This is the lower body of a four-wheel robot, 300 a year. Datum: middle of its underside, x rearward, z up.

It is 416 mm wide. End walls run from x ±275 at its sides to ±363, 160 wide in front and 174 behind; covers slope down the side walls from x −160 to z 96 at −275, and from x 228 to z 149 at 275. The deck's gasket lies at z = 172, x −156 to 217, with M5 deck screws at x −137.5, −2.5, 63.5 and 198.5, y ±196.

Axles at x ±195, z 40: each has a 50 mm spigot, four M6 at 45 degrees and two M5 level with the axle, all on a 70 circle. Plates and cross members (at x ±125) take the wheels' moments. Driver screws: M5 at x −25 and 51, z 41.

An 80 mm fan, with its lead beside it, blows in at x −283; its carrier has M4 screws at ±16, ±56 from there. Air leaves at the tail. Splashes get in.

Floor, both walls and the deck's ledges are one blank of 1.5 mm S235, cut by laser and bent, so no weld runs along the side walls' lower edges. The ledges are bent first, while the blank is still flat. They are 26 mm wide, which gives the gasket a seat and leaves room for 7 mm rivet-nut holes.

The separate plates stiffen the axle holes, so the whole sheet can stay thin. Each spigot gets a 50.5 mm hole: the wall only passes it and doesn't locate it.

The fan's opening is 86 mm square, which lets the lead through beside the 80 mm frame. At the tail, 34 slots of 30 x 4 mm give about 3,960 mm² for the air. They are short, with 6 mm webs between rows, to keep the floor stiff, and they drain it too. The bay between the cross members has no slots, so it gets two 5 mm drains.

The part in CadQuery (millimetres):

```python
"""Tub. Here z = 0 is the ground, 85 mm below the brief's datum; x and y are the same."""

import math
import cadquery as cq


def polar(d, angles):
    return [(d / 2 * math.cos(math.radians(a)), d / 2 * math.sin(math.radians(a))) for a in angles]


LENGTH = 726
HEIGHT = 273
WHEELBASE = 390
TYRE_D = 250
AXLE_Z = TYRE_D / 2
CLEAR = {3: 3.4, 4: 4.5, 5: 5.5, 6: 6.6, 8: 9}  # clearance holes
DECK_X = -160
PLANK_W = 190
PLANK_T = 15
DECK_SEAM = 1  # gap between the deck's two planks
DECK_END = DECK_X + 2 * PLANK_W + DECK_SEAM
SLOT_PITCH, SLOT_COUNT = 45, 4
PLANK_SLOTS = [(k + 0.5) * SLOT_PITCH for k in range(SLOT_COUNT)]
SLOTS = [DECK_X + s for s in PLANK_SLOTS] + [DECK_END - s for s in reversed(PLANK_SLOTS)]
DECK_SCREW_Y = 196
DECK_SCREWS = [(SLOTS[k], side * DECK_SCREW_Y) for k in (0, 3, 4, 7) for side in (-1, 1)]
RIVET_NUTS = {4: (6, 9, 4, 11), 5: (7, 10, 4.5, 14.5)}  # closed ends: hole, head, and the depths between which the thread lies when set
RIVET_NUT_HT = 1
SHEET, BEND_R, SEAM_GAP = 1.5, 2, 0.1
SIDE_Y, FLOOR_Z = 208, 85
TOP_Z = HEIGHT - PLANK_T - RIVET_NUT_HT
END_X, CORNER_X = LENGTH / 2, 275
NOSE_Y, NOSE_Z, BROW_X, BROW_Y = 80, 195, -222, 135
TAIL_Y, TAIL_Z, TAIL_X = 87, 190, 228
LEDGE = 26
WALL_SCREW_X, WALL_SCREW_SPAN, WALL_SCREW_Z = 13, 76, 126
CLINCH = {4: (5.4, 7.9), 5: (6.4, 8.7)}  # self-clinching nuts: shank and body
FAN_X = -283
FAN_SIDE = 80
INLET_OPENING = FAN_SIDE + 6
GRILLE_HOLES = [(x * 16, y * 56) for x in (-1, 1) for y in (-1, 1)]  # the screws' heads stay behind the tyres' fronts, clear of a step's edge
VENT_W = 4
EXHAUST_X, EXHAUST_L, EXHAUST_PITCH, EXHAUST_COUNT = 275, 30, (40, 10), (2, 17)  # short slots and wide webs keep the floor stiff
DRAINS, DRAIN_D = [(0, -170), (0, 170)], 5  # between the cross members
SPIGOT_D = 50
FLANGE_PCD = 70
FLANGE_BOLTS = polar(FLANGE_PCD, (45, 135, 225, 315))
MOUNT_SCREWS = polar(FLANGE_PCD, (0, 180))  # they keep the drive on the wall while its bearing housing is off, and their heads clock the housing
OUTER_R = BEND_R + SHEET


def shifted(at, places):
    return [(at[0] + x, at[1] + y) for x, y in places]


def covered(sine):
    """How far a sheet stops short of a face that covers it, from the sine of the angle between them."""
    return SHEET * sine + SEAM_GAP


def inset(corners, gaps):
    """A counterclockwise outline with each edge moved inward by its own gap."""
    lines = []
    for (x0, y0), (x1, y1), gap in zip(corners, corners[1:] + corners[:1], gaps):
        length = math.hypot(x1 - x0, y1 - y0)
        nx, ny = (y0 - y1) / length, (x1 - x0) / length
        lines.append((nx, ny, nx * x0 + ny * y0 + gap))
    points = []
    for (a, b, c), (d, e, f) in zip(lines[-1:] + lines[:-1], lines):
        det = a * e - b * d
        points.append(((c * e - b * f) / det, (a * f - c * d) / det))
    return points


def bend(x0, x1, z, way):
    """Quarter bend along x beside the right wall; way is 1 toward the top and -1 toward the floor."""
    y, mid = SIDE_Y - OUTER_R, math.sqrt(0.5)
    return (
        cq.Workplane("YZ", origin=(x0, 0, 0))
        .moveTo(y + OUTER_R, z)
        .threePointArc((y + OUTER_R * mid, z + way * OUTER_R * mid), (y, z + way * OUTER_R))
        .lineTo(y, z + way * BEND_R)
        .threePointArc((y + BEND_R * mid, z + way * BEND_R * mid), (y + BEND_R, z))
        .close()
        .extrude(x1 - x0)
    )


# floor
seam = covered(1)
floor_outline = inset(
    [
        (-END_X, -NOSE_Y), (-CORNER_X, -SIDE_Y), (CORNER_X, -SIDE_Y), (END_X, -TAIL_Y),
        (END_X, TAIL_Y), (CORNER_X, SIDE_Y), (-CORNER_X, SIDE_Y), (-END_X, NOSE_Y),
    ],
    [seam, OUTER_R, seam, seam, seam, OUTER_R, seam, seam],
)
floor = cq.Workplane("XY", origin=(0, 0, FLOOR_Z)).polyline(floor_outline).close().extrude(SHEET)

# right wall, trimmed under the cheek, the tail slope and the upright corners
brow = cq.Vector(BROW_X - DECK_X, BROW_Y - SIDE_Y, 0)
cheek = brow.cross(cq.Vector(-END_X - DECK_X, NOSE_Y - SIDE_Y, NOSE_Z - TOP_Z))
cheek_z = TOP_Z + (CORNER_X + DECK_X) * cheek.x / cheek.z
slope_z = TOP_Z - (CORNER_X - TAIL_X) * (TOP_Z - TAIL_Z) / (END_X - TAIL_X)
cheek_gap = covered(math.hypot(cheek.x, cheek.z) / cheek.Length)
nose_gap = covered((SIDE_Y - NOSE_Y) / math.hypot(END_X - CORNER_X, SIDE_Y - NOSE_Y))
tail_gap = covered((SIDE_Y - TAIL_Y) / math.hypot(END_X - CORNER_X, SIDE_Y - TAIL_Y))
wall_outline = inset(
    [
        (-CORNER_X, FLOOR_Z), (CORNER_X, FLOOR_Z), (CORNER_X, slope_z),
        (TAIL_X, TOP_Z), (DECK_X, TOP_Z), (-CORNER_X, cheek_z),
    ],
    [OUTER_R, tail_gap, seam, OUTER_R, cheek_gap, nose_gap],
)
wall = cq.Workplane("XZ", origin=(0, SIDE_Y, 0)).polyline(wall_outline).close().extrude(SHEET)

# ledge under the deck
ledge_x = DECK_X + 4
ledge = cq.Workplane("XY").box(DECK_END - ledge_x, LEDGE - OUTER_R, SHEET, centered=False).translate(
    (ledge_x, SIDE_Y - LEDGE, TOP_Z - SHEET)
)

side = (
    wall.union(bend(-CORNER_X + nose_gap, CORNER_X - tail_gap, FLOOR_Z + OUTER_R, -1))
    .union(bend(ledge_x, DECK_END, TOP_Z - OUTER_R, 1))
    .union(ledge)
)
tub = floor.union(side).union(side.mirror("XZ"))

# axle holes, through both walls
axles = [(-WHEELBASE / 2, AXLE_Z), (WHEELBASE / 2, AXLE_Z)]
axle_holes = (
    cq.Workplane("XZ")
    .pushPoints(axles)
    .circle((SPIGOT_D + 0.5) / 2)
    .pushPoints([p for axle in axles for p in shifted(axle, FLANGE_BOLTS)])
    .circle(CLEAR[6] / 2)
    .pushPoints([p for axle in axles for p in shifted(axle, MOUNT_SCREWS)])
    .circle(CLEAR[5] / 2)
    .extrude(SIDE_Y, both=True)
)

# screws of the drivers' heat plates
wall_screws = (
    cq.Workplane("XZ")
    .pushPoints([(WALL_SCREW_X + s * WALL_SCREW_SPAN / 2, WALL_SCREW_Z) for s in (-1, 1)])
    .circle(CLEAR[5] / 2)
    .extrude(SIDE_Y, both=True)
)

# floor holes
inlet = (
    cq.Workplane("XY", origin=(FAN_X, 0, FLOOR_Z))
    .rect(INLET_OPENING, INLET_OPENING)
    .extrude(SHEET)
    .edges("|Z")
    .fillet(6)
)
exhaust = (
    cq.Workplane("XY", origin=(EXHAUST_X, 0, FLOOR_Z))
    .rarray(*EXHAUST_PITCH, *EXHAUST_COUNT)
    .slot2D(EXHAUST_L, VENT_W)
    .extrude(SHEET)
)
floor_holes = (
    cq.Workplane("XY", origin=(0, 0, FLOOR_Z))
    .pushPoints(shifted((FAN_X, 0), GRILLE_HOLES))
    .circle(CLINCH[4][0] / 2)
    .pushPoints(DRAINS)
    .circle(DRAIN_D / 2)
    .extrude(SHEET)
)

deck_screws = (
    cq.Workplane("XY", origin=(0, 0, TOP_Z))
    .pushPoints(DECK_SCREWS)
    .circle(RIVET_NUTS[5][0] / 2)
    .extrude(-SHEET)
)

for holes in (axle_holes, wall_screws, inlet, exhaust, floor_holes, deck_screws):
    tub = tub.cut(holes)

result = tub
```
